- Sits under the heads of the eight screws that clamp a strain wave gear's thin steel cup to its output hub, in a powered artificial knee.
- Datum: the inner face of the cup's boss, on the axis.
- The boss is 40 mm outside and 20 mm in the bore.
- Eight M4 cap screws stand on a 30 mm circle, the first at 22.5°. Their heads are 7 mm across.
- Between them, on a 28 mm circle, eight 4 mm dowels carry the gear's 229 N m. They end 0.2 mm below the face and must not work out.
- The part itself carries only the screws' clamping force.
- The turning wave generator begins 16.5 mm above the face, and the screw heads need 4 mm of that.
- Greased, closed space.
- 150 a year.

The screws' heads would bear on a boss already crowded with sixteen holes. A flat ring spreads their force and covers the dowels, which then have only 0.2 mm to move.

It has the boss's own outline, 40 mm outside and 20 mm inside, so it loads the whole face and touches nothing else. The eight holes are 4.5 mm, which leaves 2.75 mm of metal on both the inner and the outer side. There are no holes over the dowels.

A thickness of 2 mm leaves 10.5 mm between the screws' heads and the wave generator. The outline is flat and nothing on it needs a close fit, so it is laser cut from stainless 304 sheet. Tumbling takes off the burrs, which must not get into the gear's grease.

The part in FreeCAD (millimetres):

```python
"""Cup ring."""

import math
import FreeCAD as App
import Part
from FreeCAD import Vector

CLEAR = {2.5: 2.9, 3: 3.4, 4: 4.5, 5: 5.5, 6: 6.6}
CUP_BOSS_D = 40
CUP_BORE = 20
CUP_PCD = 30
CUP_SCREWS = 8
CUP_RING_T = 2


def polar(r, degrees):
    return r * math.cos(math.radians(degrees)), r * math.sin(math.radians(degrees))


CUP_HOLES = [polar(CUP_PCD / 2, 360 * (k + 0.5) / CUP_SCREWS) for k in range(CUP_SCREWS)]

ring = Part.makeCylinder(CUP_BOSS_D / 2, CUP_RING_T)
ring = ring.cut(Part.makeCylinder(CUP_BORE / 2, CUP_RING_T))
for x, y in CUP_HOLES:
    ring = ring.cut(Part.makeCylinder(CLEAR[4] / 2, CUP_RING_T, Vector(x, y, 0)))

result = ring
Part.show(result)
```
